At a robot arm's shoulder, the back of a joint with its circuit board stands open. It needs a cover against dust and knocks; eight a year.

Measure from the flat ring face of the arm link, backward along the joint's axis. The joint's round body, 91 mm across, sticks out 26 mm. The board, its parts and their leads follow, up to 44.5 mm. Two M2.5 threads point radially out of the body, 21 mm behind the face, at 120 and 240 degrees.

At 0 degrees, three leads of 3 mm come out of a groove in the link, side by side, just outside the body. They must pass over the body and turn inward to the board, covered all the way. The link's ring face is 103 mm across. The joint's collar, which shows on the link's far side, is 100 mm across, and the cover should continue that line as far as it can. There is no load beyond handling.

Most of this cover is a plain cup, but the leads need a covered channel on one side, which turning can't give. At eight a year a mould is out of the question. Printed in PA12 powder, cup and channel come in one piece without supports.

The cup is 100 mm across and 47 mm deep, with a 2 mm end wall just clear of the board's parts. A 91.4 mm bore slips over the body. The side wall comes out at 4.3 mm, enough to sink the heads of two M2.5 countersunk screws.

Three leads side by side are 9 mm wide, so the channel is 11 mm wide and nearly 4 mm deep. That would leave almost nothing of the wall. I raise a blister there, 15 mm wide and 2 mm proud of the cup, which restores 2.4 mm over the leads. The end edge is rounded with 8 mm. Paint follows.

The part in FreeCAD (millimetres):

```python
"""Large cap. Covers a cartridge's board; the leads come up from the groove in the knuckle, the arm link, under a blister.

The link's ring face lies at z = -19, and backward is -z.
"""

import math
import FreeCAD as App
import Part
from FreeCAD import Vector

LEAD_IN = 0.4
CLEAR = {2: 2.4, 2.5: 2.9, 3: 3.4, 4: 4.5, 5: 5.5, 6: 6.6, 8: 9, 10: 11}
CONE_HEAD, SUNK = 2.24, 0.4  # ISO 10642 head over thread size; its depth under a round face

# z runs from the middle of the housing's web toward the output.
od = 100  # collar, link tube and cap
gear_d = 85  # circular spline and stator
stack = 13
overhang = 5.5  # end windings

WEB = 10
SHIELD_T = 4.5
BRAKE_L = 10
BOARD_LIFT = 9
COVER_WALL = 2
DUCT = (11, 3.6)

tail_d = gear_d + 6
ball_r = od / 2 + 5
z_stack = -WEB / 2 - 0.5 - overhang
z_shield = z_stack - stack - overhang - 1
z_brake = z_shield - SHIELD_T
z_tail = z_brake - BRAKE_L
z_board = z_tail - BOARD_LIFT
z_end = z_board - 10


def turned(floor_d, d, z, slope):
    """Round piece from z up to the rim, widening from floor_d to d over the height of the slope."""
    cone = Part.makeCone(floor_d / 2, d / 2, slope, Vector(0, 0, z))
    tube = Part.makeCylinder(d / 2, rim - z - slope, Vector(0, 0, z + slope))
    return cone.fuse(tube).removeSplitter()


def strip(piece, width):
    """The part of a round piece within a strip along +x; the piece's seam is turned away to -x."""
    box = Part.makeBox(od, width, 4 * od, Vector(0, -width / 2, -2 * od))
    return piece.rotated(Vector(0, 0, 0), Vector(0, 0, 1), 180).common(box)


def countersink(angle, d, z, m, depth):
    """Cutter for a radial countersunk screw, starting 0.5 above the round face."""
    a = math.radians(angle)
    outward = Vector(math.cos(a), math.sin(a), 0)
    inward = Vector(-outward.x, -outward.y, 0)
    top = outward * (d / 2 + 0.5) + Vector(0, 0, z)
    head_r = CONE_HEAD * m / 2 + SUNK + 0.5
    hole = Part.makeCylinder(CLEAR[m] / 2, depth + 0.5, top, inward)
    return hole.fuse(Part.makeCone(head_r, 0, head_r, top, inward))


def land():
    """Half the width of a knuckle's ring."""
    return round(math.sqrt(ball_r ** 2 - (od / 2 + 1.5) ** 2))


rim, end, blister, duct = -land(), z_end - COVER_WALL, od + 4, tail_d + 2 * DUCT[1] + 1

swelling = strip(turned(od - 10, blister, end, 7), DUCT[0] + 2 * COVER_WALL)
way = strip(turned(duct - 12, duct, z_end, 6), DUCT[0])

cap = Part.makeCylinder(od / 2, rim - end, Vector(0, 0, end))
cap = cap.makeFillet(8, [e for e in cap.Edges if e.CenterOfMass.z < end + 0.01])
cap = cap.makeChamfer(LEAD_IN, [e for e in cap.Edges if e.CenterOfMass.z > rim - 0.01])
cap = cap.fuse(swelling).removeSplitter()
cap = cap.cut(turned(tail_d - 7, tail_d + 0.4, z_end, 4))
cap = cap.cut(way).removeSplitter()
for angle in (120, 240):
    cap = cap.cut(countersink(angle, od, z_tail + 5, 2.5, 8))

result = cap.removeSplitter()
Part.show(result)
```
